A robot's column turns on a vertical axis, and this piece hangs under the column and meets a stop pin on the fixed base, so that the column can turn 180° each way but not much further. Measured down from the column's flat underside, at 214 mm from the axis, the 20 mm pin ends at 23 mm, pivots at 124 mm, tips 23° to either side before it is held, and stands in a rubber boot whose top is at 58 mm; the underside is 26 mm wide radially there, and has two M10 threads 64 mm apart across the radius. The drive can push with 1,600 N m, which is 7.5 kN at the pin, from either side, and we need 1,200 a year.

The finger has to reach the tipped pin, clear the boot, and be narrow enough to leave the full half turn. I make it a T, laser-cut from 20 mm S235 plate. The stem is 26 mm wide and ends 52 mm below the column, 6 mm over the boot. With that width it meets the tipped pin at about 182°.

The pin touches near the stem's lower corner, about 36 mm below the crossbar. The bending stress there is 7,500 x 36 / (20 x 26² / 6) = 120 MPa, about half of what S235 bears at this thickness. A 6 mm radius eases each inner corner.

The crossbar is 90 mm long and 14 mm high, so it passes 9 mm over the upright pin, and low screw heads of 5.5 mm still clear it by 3.5. Two 11 mm holes are drilled up through it, in the plane of the plate, for the M10 screws. They leave 4.5 mm of steel on each side.

The model, in CadQuery:

```python
"""Stop finger. y points up, and the column's underside lies at y = 236; x runs across the radius, and z outward through the plate."""

import cadquery as cq

CLEARANCE = {3: 3.4, 4: 4.5, 5: 5.5, 6: 6.6, 8: 9, 10: 11, 12: 13.5}
FINGER_W, FINGER_T, FINGER_FOOT, FINGER_SEAT, FINGER_SCREW_Y = 26, 20, 184, 222, 32  # the finger under the column, which meets the stop pin; foot and seat are heights in y
CLOSURE_Z = 236

end, half = FINGER_SCREW_Y + 13, FINGER_W / 2
side = [(half, FINGER_FOOT), (half, FINGER_SEAT), (end, FINGER_SEAT), (end, CLOSURE_Z)]

finger_blank = (
    cq.Workplane("XY")
    .polyline(side + [(-x, y) for x, y in side[::-1]])
    .close()
    .extrude(FINGER_T)
    .edges("|Z")
    .filter(lambda e: abs(e.Center().x) < half + 1 and e.Center().y > FINGER_SEAT - 1)
    .fillet(6)
    .edges("|Z and <Y")
    .fillet(4)
    .edges("|Z and (<X or >X)")
    .fillet(3)
)

screws = (
    cq.Workplane("XZ", origin=(0, FINGER_SEAT, FINGER_T / 2))
    .pushPoints([(FINGER_SCREW_Y, 0), (-FINGER_SCREW_Y, 0)])
    .circle(CLEARANCE[10] / 2)
    .extrude(FINGER_SEAT - CLOSURE_Z)
)

result = finger_blank.cut(screws)
```
